Job: to carry one support roller inside the rubber track of a small robot, standing out from a plate on the hull.

- Datum: the plate's outer face, on the roller's axis.
- Plate: 6 mm thick, with an 8 mm hole through it, countersunk behind for an M5 head whose cone reaches 3.1 mm deep.
- Roller: 20 mm outside, 10.1 mm bore, 44 mm long, starting 3 mm from the datum. It turns freely with about 0.25 mm of play at each end.
- The roller must come off outward while the pin stays in place.
- Track teeth pass at 10 mm radius, from 1 mm behind the datum outward. Nothing may reach them.
- Room outward: 55 mm from the datum.
- Load: 360 N across the roller's middle, when the robot drops off a step.
- Wet grit; 800 a year.

This is a cantilever with 360 N at 25 mm from the plate. It is turned from 7075-T6, which is light and strong enough.

A 19 mm collar, 2.75 mm thick, sits flat on the plate and takes the tilting moment. It stays 0.5 mm inside the path of the teeth and is also the roller's inner stop. Behind it a 7.97 mm pilot centres the pin in the 8 mm hole. The pilot is 2.8 mm long, so it ends 0.1 mm short of the screw head's cone. An M5 thread runs in from that end.

The journal is 9.97 mm. Its root lies 22.25 mm from the load, and the threaded hole reaches past it, so the section there is hollow: 360 x 22.25 / 91 mm³ = 88 MPa, well below the alloy's yield even with the sharp corner.

Near the free end a 9.6 mm groove takes a standard 10 mm circlip, with a 1 mm washer between it and the roller.

The model, in CadQuery:

```python
"""Roller pin. Z runs outward along the roller's axis; the datum, the plate's outer face, lies at z = 68."""

import cadquery as cq

SLIP = 0.03  # comes off a shaft or spigot that slides into its bore
MAIN_Z = 93
HULL_Z = 62
TRAY_Z = 56
RAIL_T = HULL_Z - TRAY_Z
ROLLER_D = 20
ROLLER_L = 44
ROLLER_PLAY = 0.25
ROLLER_PIN, ROLLER_PILOT, ROLLER_THREAD, ROLLER_WASHER = 10, (8, 2.8), 14.2, (10, 16, 1)  # the washer is a DIN 988 ring
ROLLER_Z = MAIN_Z - ROLLER_L / 2
ROLLER_CLIP_Z = ROLLER_Z + ROLLER_L + ROLLER_PLAY + ROLLER_WASHER[2]
ROLLER_PLATE_T = RAIL_T
CIRCLIPS = {25: (23.9, 1.2, 3, 4.4, 4, 4.2, 2), 10: (9.6, 1, 1.8, 3.3, 2.8, 2, 1.5), 8: (7.6, 0.8, 1.5, 3.2, 2.4, 1.8, 1.2)}  # DIN 471: groove, thickness, back, lug, lug width, gap, eye


def cylinder(d, z, length):
    """A cylinder about Z, standing on z."""
    return cq.Workplane("XY", origin=(0, 0, z)).circle(d / 2).extrude(length)


seat = HULL_Z + ROLLER_PLATE_T
(pilot, length), (groove, thick), shoulder = ROLLER_PILOT, CIRCLIPS[ROLLER_PIN][:2], ROLLER_Z - ROLLER_PLAY
top = ROLLER_CLIP_Z + thick + 1.5

spigot = cylinder(pilot - SLIP, seat - length, length).faces("<Z").edges().chamfer(0.3)
collar = cylinder(ROLLER_D - 1, seat, shoulder - seat).edges("%CIRCLE").chamfer(0.3)
shaft = cylinder(ROLLER_PIN - SLIP, shoulder, top - shoulder).faces(">Z").edges().chamfer(0.4)

clip_groove = (
    cq.Workplane("XY", origin=(0, 0, ROLLER_CLIP_Z))
    .circle(ROLLER_PIN)
    .circle(groove / 2)
    .extrude(thick + 0.1)
)

pin = (
    collar.union(spigot)
    .union(shaft)
    .cut(clip_groove)
    .cut(cylinder(5, seat - length, ROLLER_THREAD + 1.5))
)

result = pin
```
